- Divides a long side wall of a machine guard into two bays and supports the clear panes.
- Stands on a steel deck (datum) and ends under a header rail 918 mm higher.
- The rest of the guard is 40 x 40 mm profile with 8 mm slots. Its corner brackets, slot nuts and blue slot covers should fit here too.
- On one wall, 6 mm panes enter the post from both sides, 10.5 mm deep. On the other, a 6 mm pane is screwed flat to its inner face.
- Worst load: a person pushing with 300 N at mid-height.
- Indoor workshop, some flux vapour.
- 40 needed a year, two per machine.

Everything around the post uses slot 8 fittings, so the same 40 x 40 extrusion in 6063-T6 is the natural stock. Its slots open 8.2 mm and run 12.5 mm deep, enough for a 6 mm pane edge that enters by 10.5.

The push gives 300 x 918 / 4 = 69 N m. With a section modulus of about 5,300 mm³ that is 13 MPa, and the post bows about 0.7 mm, so a heavier profile would gain nothing.

The post is a plain length of 918 mm. It is gripped by its slots at foot and head, so its ends need no threads and its sides no holes. The one piece then serves both walls, and bracket or pane screws can be placed at any height. It is sawn square and anodised.

CAD program (FreeCAD, mm):

```python
"""Middle post."""

import FreeCAD as App
import Part
from FreeCAD import Vector

Z = Vector(0, 0, 1)

BASE_TOP = 700
DECK_T = 12
DECK = BASE_TOP + DECK_T
PROFILE, PROFILE_R, PROFILE_CORE, PROFILE_VOID = 40, 2, 6.8, 6
SLOT_OPEN, SLOT_LIP, SLOT_WIDE, SLOT_FLOOR, SLOT_DEEP = 8.2, 4.5, 20, 11, 12.5
HALF = PROFILE / 2
HEADER_LOW = 1630


def profile(length):
    """A length of profile that rises from z = 0."""
    body = Part.makeBox(PROFILE, PROFILE, length, Vector(-HALF, -HALF, 0))
    corners = [e for e in body.Edges if abs(e.Length - length) < 1e-6]
    body = body.makeFillet(PROFILE_R, corners)

    lip, wide, floor = SLOT_OPEN / 2, SLOT_WIDE / 2, SLOT_FLOOR / 2
    flank = [(lip, 0), (lip, -SLOT_LIP), (wide, -SLOT_LIP), (wide, wide - floor - SLOT_DEEP), (floor, -SLOT_DEEP)]
    outline = [(-x, y) for x, y in flank] + flank[::-1]
    points = [Vector(x, HALF + y, 0) for x, y in outline]
    slot = Part.Face(Part.makePolygon(points + points[:1])).extrude(Z * length)
    cuts = [slot.rotated(Vector(0, 0, 0), Z, angle) for angle in (0, 90, 180, 270)]

    middle = (PROFILE - 10) / 2
    for x in (-middle, middle):
        for y in (-middle, middle):
            corner = Vector(x - PROFILE_VOID / 2, y - PROFILE_VOID / 2, 0)
            cuts.append(Part.makeBox(PROFILE_VOID, PROFILE_VOID, length, corner))

    cuts.append(Part.makeCylinder(PROFILE_CORE / 2, length))
    return body.cut(cuts)


result = profile(HEADER_LOW - DECK)
Part.show(result)
```
